- Surrounds and protects a floor-facing UV-C emitter under a mobile robot. Datum: floor, below the emitter's middle; x along the robot.
- It hangs from a flat plate whose underside is at z = 24 mm, on four M4 threads at x = ±84, y = ±100.
- Inside it lies a heat sink, 150 × 304 mm, from z = 14 to 24. Its ends, beyond y = ±116, are finned on top and need air from above; the plate ends at y = ±113.
- A steel grille, 150 × 236 mm with 6 mm corners, covers the sink from z = 11 to 14 and must stay open to the floor.
- Nothing may hang below z = 11.
- Wheels limit x to −104 and +116. At y = ±103.5, bolt heads under the plate, which reach down to z = 21, limit it to −93 and +105.
- It meets furniture feet at up to 0.5 m/s (3.3 J), and cleaning water.
- 20 a year.

This is a shallow frame with bosses, ribs and a large opening, needed 20 times a year. Powder-printed PA12 gives that without a mould, and gives a little when struck. The floor throws back some UV-C, which makes bare nylon brittle, so the tray is painted, and touched up where a knock bares it.

The tray is 184 × 330 mm and fills z = 11 to 24. Its wall is 6 mm thick to take knocks. The 30 mm corners and a 4 mm rounded lower edge help it to glide off obstacles. The ends stay open above, so the fins breathe.

The 2.5 mm floor has a 152 × 238 mm opening, 1 mm clear of the grille all round. That leaves a narrow strip along each side, stiffened by a rib 2 mm wide and 5 mm high. Eight 5 mm holes drain the ends between the ribs. Outside the ribs, wall, rib and bosses shut in three troughs along each side, 6 mm wide and 5 mm deep, which those eight would leave full of water. Each trough therefore has its own 5 mm hole through the floor, at x = ±83, y = 0 and ±125.

Nylon creeps under a screw head. Each boss is therefore bored 6 mm for a metal sleeve that takes the clamping force, and its screw head is sunk in a 10 mm counterbore.

The part in FreeCAD (millimetres):

```python
"""Belly tray. Frames the grille, and fends for the fins; its ends are open above, so that they breathe. With 11 under it, the robot takes sills of 6 at most."""

import FreeCAD as App
import Part
from FreeCAD import Vector

BASE_Z = 24
BELLY, BELLY_Z, BELLY_R, BELLY_WALL, BELLY_FLOOR = (184, 330), 11, 30, 6, 2.5
BELLY_SCREWS, SLEEVE = [(x, y) for x in (-84, 84) for y in (-100, 100)], (4.5, 6, 8)  # metal sleeves take the screws' force
SINK = (150, 304, 10)
GRILLE = (SINK[0], 236, 3)
GRILLE_R = 6
BELLY_RIB, BELLY_RIB_X = (2, 5), (-79, 79)
BELLY_DRAINS, DRAIN_D = [(x, y) for x in (-39, 39) for y in (-149, -127, 127, 149)], 5
BELLY_DRAINS += [(x, y) for x in (-83, 83) for y in (-125, 0, 125)]  # one for each trough between rib and wall


def rounded_box(width, length, radius, z, height):
    """A box centred on the z axis, standing on z, with its upright edges rounded."""
    box = Part.makeBox(width, length, height, Vector(-width / 2, -length / 2, z))
    return box.makeFillet(radius, [e for e in box.Edges if e.BoundBox.ZLength > height / 2])


tray = rounded_box(*BELLY, BELLY_R, BELLY_Z, BASE_Z - BELLY_Z)
tray = tray.makeFillet(4, [e for e in tray.Edges if e.CenterOfMass.z < BELLY_Z + 0.01])

# The pocket leaves the screw posts and the ribs standing
floor_z = BELLY_Z + BELLY_FLOOR
pocket = rounded_box(BELLY[0] - 2 * BELLY_WALL, BELLY[1] - 2 * BELLY_WALL, BELLY_R - BELLY_WALL, floor_z, BASE_Z - BELLY_Z)
posts = [Part.makeCylinder(7, BASE_Z - BELLY_Z, Vector(x, y, floor_z)) for x, y in BELLY_SCREWS]
rib_length = BELLY[1] - BELLY_WALL
ribs = [
    Part.makeBox(BELLY_RIB[0], rib_length, BELLY_RIB[1], Vector(x - BELLY_RIB[0] / 2, -rib_length / 2, floor_z))
    for x in BELLY_RIB_X
]
tray = tray.cut(pocket.cut(posts).cut(ribs))

# Grille opening and drains
openings = [rounded_box(GRILLE[0] + 2, GRILLE[1] + 2, GRILLE_R + 1, BELLY_Z, BELLY_FLOOR)]
openings += [Part.makeCylinder(DRAIN_D / 2, BELLY_FLOOR, Vector(x, y, BELLY_Z)) for x, y in BELLY_DRAINS]
tray = tray.cut(openings)

# Screw holes, counterbored from below
for x, y in BELLY_SCREWS:
    tray = tray.cut(Part.makeCylinder(SLEEVE[1] / 2, BASE_Z - BELLY_Z, Vector(x, y, BELLY_Z)))
    tray = tray.cut(Part.makeCylinder(5, BASE_Z - SLEEVE[2] - BELLY_Z, Vector(x, y, BELLY_Z)))

result = tray.removeSplitter()
Part.show(result)
```
